A plug-in power module slides into a steel cage, and its metal shell must stay bonded to that cage through a contact on each side.

- The part sits on the inner face of the module's 0.8 mm side wall, held by one 2 mm rivet with a 3.2 mm tail.
- A window in the wall, 5.6 high, runs from 8 to 17.5 mm ahead of the rivet, on its centre line. The contact reaches the cage through it.
- The gap between module and cage is 0.45 mm when centred, and anything from 0 to 0.9 as the module shifts.
- Contact force: at least 3 N when centred, and still touching at the widest gap.
- It must slide in and out past the cage's edge without catching, for the life of the server.
- Four go in each supply, so 120,000 a year.

A gap that varies by 0.9 mm calls for a soft spring with some reserve of travel. I use a strip of hard stainless 301, 5 wide and 0.4 thick, pierced and bent in a progressive die.

Its nose stands 1.0 out of the module wall, 13 mm from the rivet. The rivet's tail is narrower than the strip, so the strip bends from somewhere between the rivet's middle and the tail's edge, 11.4 mm from the nose. The stiffness is at least 3 x 193,000 x 0.0267 / 13³, about 7 N/mm, and at most 3 x 193,000 x 0.0267 / 11.4³, about 10.4 N/mm. Centred, the cage presses the nose in by 0.55 and gets 3.9 to 5.7 N. At the widest gap it still touches by 0.1.

At zero gap the full 1.0 is pressed in, with up to 10.4 N. At the edge of the rivet's tail, 11.4 mm from the nose, that makes 10.4 x 11.4 / 0.133 = 890 MPa, and somewhat more beside the rivet hole. Hard 301 yields near 1,000, so little is in hand. A set of 0.1 would lose the touch at the widest gap, so the first samples are to be riveted to a wall, pressed flush a few times and their noses measured again.

The nose is a shallow roof, sloping about 31 degrees both ways, so it rides over the cage's edge going in and coming out. The bends have an inside radius of 1.6, four thicknesses, because strip this hard cracks over a sharp one.

The model, in CadQuery:

```python
"""Earth spring. About its rivet, on the wall's inner face; its nose points to +x."""

import math

import cadquery as cq

RIVET_HOLE = 2.1
SPRING_T = 0.4
SPRING_W = 5
SPRING_ARM = 13
SPRING_NOSE = 3.5
SPRING_RISE = 2.1

foot = -SPRING_T / 2
bend_r = 4 * SPRING_T  # inside radius of both bends
slope = math.atan2(SPRING_RISE, SPRING_NOSE)


def side(d):
    """The sharp-cornered line of one face of the sheet, at d from its middle."""
    return [
        (foot + d, 3),
        (foot + d, SPRING_NOSE - SPRING_ARM + d * math.tan(slope / 2)),
        (foot + SPRING_RISE + d / math.cos(slope), -SPRING_ARM),
        (foot + d * math.cos(slope), -SPRING_ARM - SPRING_NOSE - d * math.sin(slope)),
    ]


def corner(point):
    return cq.selectors.NearestToPointSelector((*point, 0))


front = side(SPRING_T / 2)
back = side(-SPRING_T / 2)

spring = (
    cq.Workplane("XY", origin=(0, 0, -SPRING_W / 2))
    .polyline(front + back[::-1])
    .close()
    .extrude(SPRING_W)
)
spring = spring.edges("|Z").edges(corner(front[1]) + corner(back[2])).fillet(bend_r)
spring = spring.edges("|Z").edges(corner(back[1]) + corner(front[2])).fillet(bend_r + SPRING_T)
spring = spring.cut(cq.Workplane("YZ").circle(RIVET_HOLE / 2).extrude(-SPRING_T))

result = spring
```
